The folding leg of a drone needs a light strut between its pivot socket and its skid.

Places along the leg, from the pivot axis:
- Socket seat, bore 16.1 mm, from 9 to 28 mm; a 3 mm screw crosses it at 23 mm, square to the pivot
- A 5 mm lock pin at 42 mm, parallel to the pivot; allow 0.4 mm all round it for build errors and for its sprung ball, which stands 0.4 mm proud and passes through the leg
- Skid fitting, bore 16.1 mm, floor at 185 mm; an M2.5 key screw at 179 mm, square to the pivot
- Skid axis at 197 mm

Hard landing: 300 N upwards on the skid, with the leg at 65° to the floor. The pin then carries 595 N.

Used outdoors. 6,000 a year.

The lock pin sits at the point of greatest bending, so its hole decides the layout. Across the leg the landing gives 300 × cos 65° = 127 N, acting 155 mm beyond the pin. The hole runs parallel to the pivot and so lies on the neutral axis. That keeps 162 mm³ of section modulus, and the stress is 127 × 155 / 162 = 121 MPa.

Roll-wrapped carbon/epoxy tube, 16 mm with a 1 mm wall, carries this against about 500 MPa. The pin bears on the two walls with 595 / (2 × 5 × 1) = 60 MPa.

The tube is sawn to 176 mm. Measured from its inner end, the lock hole is 5.8 mm wide at 33 mm, which gives the pin 0.4 mm all round. At right angles to it are a 3.2 mm hole at 14 mm for the socket's screw and a 2.7 mm hole at 170 mm for the key.

The part in build123d (millimetres):

```python
"""Leg tube."""

from build123d import *

TUBE_D, TUBE_WALL = 16, 1
CLEAR_D, M3_CLEAR_D = 2.7, 3.2
SOCKET_FLOOR = 9
CROSS_X = 23
LEG_L = 197  # pivot to skid
LOCK_AT = 42  # from the pivot
LOCK_TUBE_D = 5.8
LOCK_HOLE = (LOCK_AT - SOCKET_FLOOR, LOCK_TUBE_D)  # in the leg tube, parallel to the pivot
TEE_FLOOR = 12
TEE_KEY_X = 18  # a screw's tip keys the leg there, and another the skid
LEG_TUBE_L = LEG_L - SOCKET_FLOOR - TEE_FLOOR
CROSS_HOLE, KEY_HOLE = (CROSS_X - SOCKET_FLOOR, M3_CLEAR_D), (LEG_L - SOCKET_FLOOR - TEE_KEY_X, CLEAR_D)  # place along the tube, diameter


def tube(d, length, *cross_holes):
    with BuildPart() as piece:
        with BuildSketch(Plane.YZ):
            Circle(d / 2)
            Circle(d / 2 - TUBE_WALL, mode=Mode.SUBTRACT)
        extrude(amount=length)
        for place, hole_d in cross_holes:
            with Locations(Plane.XZ * Pos(place, 0)):
                Hole(hole_d / 2)
    return piece.part


blank, (place, hole_d) = tube(TUBE_D, LEG_TUBE_L, CROSS_HOLE, KEY_HOLE), LOCK_HOLE
with BuildPart() as leg:
    add(blank)
    with Locations((place, 0)):
        Hole(hole_d / 2)

result = leg.part
```
